On a robot wrist's cross shaft, a toothed-belt pulley must stand off the ball bearing beside it. Measured from the bearing's outer face, the pulley's hub begins at 3 mm; the shaft is 17 mm across up to 2 mm and 16 beyond, which is also the pulley's bore. The bearing is 17 x 35 x 10, and its inner ring is about 22.8 across at the face. The parts turn together at about 2,400 rpm with only light end load, in a dry belt chamber. One goes into each of 300 arms a year.

The spacer must touch the turning inner ring and nothing else. I make it 22 mm across, 0.4 mm inside the ring's edge on each side, so it cannot rub the bearing's shield or outer ring.

Its length of 3 mm sets the pulley's place. The shaft's step ends 1 mm short of the spacer's face, so the pulley seats on the spacer and through it on the bearing, not on the step. A bore of 17.2 slides over the 17 mm journal and still centres the ring.

End load is light, so strength does not choose the material. C45 bar turns cleanly, and bore, outside and faces come from one holding and a part-off, which keeps the faces parallel. The edges are broken by 0.3 mm and the ring is blackened.

The model, in CadQuery:

```python
"""Pulley spacer. Z runs outward along the cross shaft from the wrist's centre: the bearing's outer face is at z = 83, the pulley's hub at z = 86."""

import cadquery as cq

SHAFT_SHOULDER = 8
NEAR_SIDE = -78
CROSS_BEARING = (17, 35, 10)
PULLEY_Z = SHAFT_SHOULDER - NEAR_SIDE

CARRIER_NOSE = PULLEY_Z - 3

spacer = (
    cq.Workplane("XY", origin=(0, 0, CARRIER_NOSE))
    .circle(22 / 2)
    .circle((CROSS_BEARING[0] + 0.2) / 2)
    .extrude(PULLEY_Z - CARRIER_NOSE)
    .faces("|Z")
    .edges()
    .chamfer(0.3)
)

result = spacer
```
